The right aileron's servo lies flat inside a thin wing and needs a seat on the lower skin. Datum: the servo's output axis, which runs spanwise; x aft, y outboard, z up.

- Case: x -23 to 7, y -40 to -5, z ±5.
- Two lugs, 2 mm thick about z 0, with screw holes at x -27 and 11, y -22.
- Two 2.2 x 9.5 tapping screws, which also hold the lid over the servo. Their heads bear at z 4, so their tips reach z -5.5.
- The skin's inner face is gently curved: about 8.6 below the axis at x -31 and 6.4 below at x 15.
- The output arm swings through a slot in the skin at y ±3.5; keep clear of it. The pushrod pulls it fore and aft at y 0, 13 mm below the axis.

Stall torque is 1.0 N m about the output axis. The servo goes in from above and must come out for service. The wing is closed but not heated, 0 to 40 °C. 60 a year.

Stall torque tries to rock the case fore and aft. With the lugs 38 mm apart, that is 1.0 / 0.038 = 26 N up on one screw and down on the other. So the frame is mainly two blocks, one under each lug, with 1.7 mm pilot holes for tapping screws.

The pushrod also drags the case fore or aft with 1.0 / 0.013 = 77 N, at y 0, beyond the frame's end. The screws and the pocket's walls share that. If the walls took it all, they would bear 77 x 38 / 31 = 94 N at y -7 and 17 N the other way at y -38. Even on 20 mm² of wall, 94 N is only 5 MPa, against some 45 MPa for PA12.

A floor under the case joins the blocks, so they go in as one piece at the right distance. It has a window of 20 x 19 mm to save weight. The pocket is 30.4 mm long for the 30 mm case and open at both ends along the span. The frame stops at y -7, well clear of the arm's slot.

Its underside follows the skin's curve with 0.1 mm for adhesive, which spreads the load over thin skin. That curved face is why I choose sintered PA12: it costs no extra work there, and the screws hold well in it.

CAD program (CadQuery, mm):

```python
"""Servo frame right, drawn in the wing's coordinates: the brief's datum on the servo's output axis lies at x 558, y 917, z 1."""

import math
import cadquery as cq

BOND = 0.1  # adhesive line
ROOT_Y = 110
WING = [  # y, leading edge, trailing edge, thickness to chord, inside the skin
    (90, 375, 687, 0.12), (330, 375, 680, 0.12), (420, 376, 677, 0.12), (500, 383, 675, 0.12), (600, 393, 672, 0.12), (1140, 444, 656, 0.12),
    (1180, 449, 655, 0.115), (1208, 458, 654, 0.1), (1230, 476, 653, 0.08), (1245, 502, 652, 0.055), (1253, 533, 646, 0.008)]
WING_STATIONS = [*range(ROOT_Y, 1161, 35), 1188, 1210, 1226, 1237, 1245, 1250, 1253]
CAMBER, CAMBER_AT = 0.21, 0.35  # share of the thickness, and its place on the chord
HINGE_X = 627
HINGE_Z = 2.5
AILERON_HORN_Y = 917
SERVO_AT = (-69, -1.5)  # output axis
SERVO_CASE = (-23, 7, -40, -5, 5)
SERVO_LUGS = (-27, 11)
SERVO_LUG_Y = -22


def row_at(rows, station):
    """The row at a station, on curves that pass through all rows and never overshoot them."""
    steps = [b[0] - a[0] for a, b in zip(rows, rows[1:])]
    rates = [[(v - u) / h for u, v in zip(a, b)] for a, b, h in zip(rows, rows[1:], steps)]
    slopes = [rates[0], *([2 * p * q / (p + q) if p * q > 0 else 0 for p, q in zip(a, b)] for a, b in zip(rates, rates[1:])), rates[-1]]
    k = min(max(sum(r[0] <= station for r in rows) - 1, 0), len(steps) - 1)
    h = steps[k]
    t = (station - rows[k][0]) / h
    return [(1 + 2 * t) * (1 - t) ** 2 * a + t * (1 - t) ** 2 * h * p + t * t * (3 - 2 * t) * b + t * t * (t - 1) * h * q
            for a, b, p, q in zip(rows[k], rows[k + 1], slopes[k], slopes[k + 1])]


def thickness_at(u):
    """Half thickness of a four-digit NACA section of thickness 1, at the share u of its chord."""
    return 5 * (0.2969 * math.sqrt(u) - 0.126 * u - 0.3516 * u ** 2 + 0.2843 * u ** 3 - 0.1036 * u ** 4)


def foil_height(row, u, side, camber):
    _, nose, tail, thick = row
    arch = 1 - ((u - CAMBER_AT) / (CAMBER_AT if u < CAMBER_AT else 1 - CAMBER_AT)) ** 2
    return (tail - nose) * thick * (thickness_at(u) + side * camber * arch)


def foil_points(rows, station, side, camber=CAMBER, count=15):
    """x and z along the upper (side 1) or lower (-1) face, from the leading edge to the trailing edge."""
    row = row_at(rows, station)
    points = [(row[1], 0)]
    for k in range(1, count):
        u = 1 - math.cos(math.pi * k / (count - 1) / 2)
        points.append((row[1] + (row[2] - row[1]) * u, side * foil_height(row, u, side, camber)))
    return points


def wing_half(side, past):
    """The right wing above or below its chord plane, to the skin's inner face; past reaches over that plane."""
    sections = []
    for y in WING_STATIONS:
        run = foil_points(WING, y, side)
        sections.append(
            cq.Workplane("XZ", origin=(0, y, 0))
            .spline(run, parameters=list(range(len(run))))
            .lineTo(run[-1][0], -side * past)
            .lineTo(run[0][0], -side * past)
            .close()
            .val()
        )
    return cq.Workplane(obj=cq.Solid.makeLoft(sections))


def make_servo_frame_right():
    x0, x1, y0, y1, half = SERVO_CASE
    middle = ((x0 + x1) / 2, (y0 + y1) / 2)
    servo = cq.Workplane("XY", origin=(HINGE_X + SERVO_AT[0], AILERON_HORN_Y, HINGE_Z + SERVO_AT[1]))

    frame = (
        servo.workplane(offset=-1)
        .center(*middle)
        .rect(x1 - x0 + 16, y1 - y0 - 4)
        .extrude(-12)
        .edges("|Z")
        .fillet(3)
    )
    window = (
        servo.workplane(offset=-1)
        .center(*middle)
        .rect(x1 - x0 - 10, y1 - y0 - 16)
        .extrude(-12)
        .edges("|Z")
        .fillet(3)
    )
    screws = (
        servo.workplane(offset=-1)
        .pushPoints([(x, SERVO_LUG_Y) for x in SERVO_LUGS])
        .circle(0.85)
        .extrude(-12)
    )
    case = (
        servo.workplane(offset=-half)
        .center(*middle)
        .rect(x1 - x0 + 0.4, y1 - y0)
        .extrude(half)
    )
    wing = wing_half(-1, 5).translate((0, 0, BOND))
    return frame.cut(window).cut(screws).cut(case).intersect(wing)


result = make_servo_frame_right()
```
